Design the bar that carries and turns up to 2 kg of food in an oven at 230 °C. Distances run along its axis from the middle of the oven's bracket.

- At 0: a 1.2 mm sheet bracket with an open notch 5 mm wide. The bar turns in it and must not wander endwise.
- At 335 mm: the mouth of a drive socket, 6.3 to 6.6 mm square and 25 mm deep; at least 15 mm of full section inside.
- At 11 and 325 mm: hooks of 6.5 mm round wire lift the bar from below. It must turn in them and not slide out at a 30° sideways tilt.
- Two food clamps slide on from the ends. Their openings suit a 6 mm square with R1 corners; the band carrying the screw is 11 mm wide and must not drop into any recess.
- Loads: 0.6 N·m of torque; 20 N at mid-span with 1.5 mm of sag at most; 30 N without lasting bend.
- It passes through food, so no coating.
- 200,000 a year. Our lathes take 300 mm; a long-bed router takes more.

Socket and clamps both call for a 6 mm square, so I keep drawn 304 stainless bar at that size throughout and machine only near the ends. It is 360 mm long: 5 mm past the bracket and 20 mm into the socket. Sag is 20 × 335³ / (48 × 193,000 × 101) = 0.8 mm, and 30 N gives 95 MPa at a corner of the square.

A groove 4 mm in diameter and 3 mm wide runs in the notch, with square metal on both sides to hold the bar endwise. The hooks get round necks of 4.5 mm with a 7 mm floor. Their 0.75 mm shoulders stop the wire up to about 40° of tilt, and the drive torque puts 34 MPa of shear in the one next to the socket. R3 coves let a clamp ride out, and the neck opening is just under 11 mm on the flats, so the screw's band spans it.

At this length the lathes are out. The router ball-mills each recess and both tapered ends, a quarter from each flat, and the bar is then polished.

CAD program (CadQuery, mm):

```python
"""Spit rod. X starts at its end beyond the bracket, so the brief's distances from the middle of the bracket are X - 5."""

from math import radians, sin, tan
import cadquery as cq

ROD_L = 360
ROD_AF, ROD_CORNER_R = 6, 1  # drawn square bar h11; the stub fits the oven's drive socket for 6 mm square spits
GROOVE_X, GROOVE_D, GROOVE_R = 5, 4, 1.5  # runs in the notch of the oven's sheet bracket
NECK_X, NECK_SPAN, NECK_D = 16, 314, 4.5
NECK_W, NECK_R = 7, 3  # floor and coves: the band with a clamp's screw bridges a neck, and the coves let the clamp ride out
STUB_END_D, STUB_LEAD = 4, 30  # leads into the clamps and the socket
HEAD_END_D, HEAD_LEAD = 4.5, 40
NECKS_X = (NECK_X, NECK_X + NECK_SPAN)
SWING_R = ROD_AF * sin(radians(45))

bar = cq.Workplane("YZ").rect(ROD_AF, ROD_AF).extrude(ROD_L).edges("|X").fillet(ROD_CORNER_R)

head, stub = (SWING_R - HEAD_END_D / 2) / tan(radians(HEAD_LEAD)), (SWING_R - STUB_END_D / 2) / tan(radians(STUB_LEAD))
profile = (
    cq.Sketch()
    .polygon([
        (0, 0),
        (ROD_L, 0),
        (ROD_L, STUB_END_D / 2),
        (ROD_L - stub, SWING_R),
        (head, SWING_R),
        (0, HEAD_END_D / 2),
        (0, 0),
    ])
    .push([(GROOVE_X, GROOVE_D / 2 + GROOVE_R + SWING_R / 2)])
    .slot(SWING_R, 2 * GROOVE_R, angle=90, mode="s")
    .reset()
    .push([(x, NECK_D / 2 + NECK_R) for x in NECKS_X])
    .slot(NECK_W, 2 * NECK_R, mode="s")
    .reset()
)
turned = cq.Workplane("XY").placeSketch(profile).revolve(360, (0, 0, 0), (1, 0, 0))

result = bar.intersect(turned)
```
